A robotic mower's cutting deck hangs by two upright plates, 800 a year, on four 8 mm pins with 15 mm heads. With the datum on top of the 3 mm aluminium deck sheet, midway between the pins and x to the rear, the pins lie at x = ±147.5 mm, 89 mm up; the deck must be free to rise 25 mm past them when it meets a hump, at both ends or at one alone, yet stay located lengthwise, and a snag can put 500 N on one pin. Two aluminium bars, 20 mm wide and 30 mm high, cross the deck at x = -12.3 and +113.7 mm, and from x = -15 to +30 mm a frame member leaves only 44 mm of height at the highest cut, 85 mm, while the deck hangs on its pins.

The plate is laser cut from 3 mm aluminium 5052, which welds to deck and bars. It is a low web with a tall ear at each end.

Each ear has an upright slot 33 mm high: 25 mm of float plus the pin. The rear slot is 8.2 mm wide and locates the deck. If one end rises alone the deck tilts by 4.9 degrees, and along it the pins come 295 x (1 - cos 4.9°) = 1 mm closer. The front slot is therefore 11 mm wide and set 0.5 mm inward, so nothing wedges. The 15 mm pin heads still span it.

A snag of 500 N that pulls the deck down draws on 8 and at least 11 mm of metal beside the front slot, about 9 MPa. One that pulls lengthwise comes on a rear slot, as the front ones are free that way. With the pin halfway down, it bends the strip outside the slot, 8.9 mm wide and 33 mm long, with 500 x 33 / 8 = 2060 N mm: about 52 MPa, where 5052-H32 yields at 160 MPa or more. The web is 42 mm high, under the frame member, and leaves 11.8 mm over the bars' notches. But at the highest cut the deck can rise only 2 mm before the web meets that member, 23 mm short of the float. A lower web would not mend this, as the bar beneath is itself 30 mm high and leaves 44 - 30 = 14 mm. No plate can therefore give the full float at a cut of 85 mm with these bars under this frame. The lead engineer has to choose before the plate is made: either the highest cut comes down to 60 mm, where all 25 mm are free, or it stays at 85 mm, and frame and bars are laid out anew with 23 mm more height for the web, and this plate with them. Two 20 mm tabs at x = ±65 mm drop into the deck and place the plate for welding.

The model, in CadQuery:

```python
"""Hanger. Stands on the deck and over its bars, with a slotted ear for each link; y = 0 is the deck's top."""

import math
import cadquery as cq

TUBE = 30
RAIL_Z = 185
ROCKER_X = (-385, -680)                 # pivots of the rear and the front links
CUT_LOW, CUT_HIGH, CUT_NOW = 25, 85, 30         # cutting heights
BLADES = [(-385, -275), (-555, 0), (-385, 275)]         # 840 of cut
DECK_UP = 38
DECK_T = 3
DECK_Z = CUT_NOW + DECK_UP
LINK = 100
LINK_TILT = math.degrees(math.asin(((CUT_LOW + CUT_HIGH) / 2 - CUT_NOW) / LINK))
LINK_REACH, LINK_DROP = LINK * math.cos(math.radians(LINK_TILT)), LINK * math.sin(math.radians(LINK_TILT))
DECK_PINS = [(x + LINK_REACH, RAIL_Z - LINK_DROP) for x in ROCKER_X]
HANGER_X, HANGER_SPAN = (DECK_PINS[0][0] + DECK_PINS[1][0]) / 2, ROCKER_X[0] - ROCKER_X[1]
HANGER_HIGH = DECK_PINS[0][1] - DECK_Z - DECK_T
HANGER_WEB, HANGER_TABS, HANGER_TAB = 42, (-65, 65), 20         # height between the ears; tabs that locate it in the deck for welding
DECK_FLOAT = 25         # the deck hangs in slots, and a hump lifts it so far
FRONT_SLOT, FRONT_SLOT_IN = 11, 0.5     # the rear slots locate it; the front ones are wider and set inward, so that either end can rise alone
BAR_W = 20
SKID_HALF = 63
BAR_X = (BLADES[0][0] - SKID_HALF, BLADES[0][0] + SKID_HALF)
PIN_D = 8

end = HANGER_SPAN / 2
half = [(end + 13, 0), (end + 13, HANGER_HIGH + 13), (end - 13, HANGER_HIGH + 13), (end - 40, HANGER_WEB)]
front_slot = (
    cq.Workplane("XY")
    .center(FRONT_SLOT_IN - end, HANGER_HIGH - DECK_FLOAT / 2)
    .rect(FRONT_SLOT, DECK_FLOAT + PIN_D)
    .extrude(DECK_T)
    .edges("|Z")
    .fillet(PIN_D / 2)
)
hanger = (
    cq.Workplane("XY")
    .polyline(half + [(-x, z) for x, z in half[::-1]])
    .close()
    .extrude(DECK_T)
    .edges("|Z")
    .filter(lambda e: e.Center().y > 1)
    .fillet(12)
)
tabs = (
    cq.Workplane("XY")
    .pushPoints([(x, 0) for x in HANGER_TABS])
    .rect(HANGER_TAB, 2 * DECK_T)
    .extrude(DECK_T)
)
bars = (
    cq.Workplane("XY")
    .pushPoints([(x - HANGER_X, 0) for x in BAR_X])
    .rect(BAR_W + 0.4, 2 * TUBE + 0.4)
    .extrude(DECK_T)
)
rear_slot = (
    cq.Workplane("XY")
    .center(end, HANGER_HIGH - DECK_FLOAT / 2)
    .slot2D(DECK_FLOAT + PIN_D, PIN_D + 0.2, 90)
    .extrude(DECK_T)
)

result = hanger.union(tabs).cut(bars).cut(rear_slot).cut(front_slot)
```
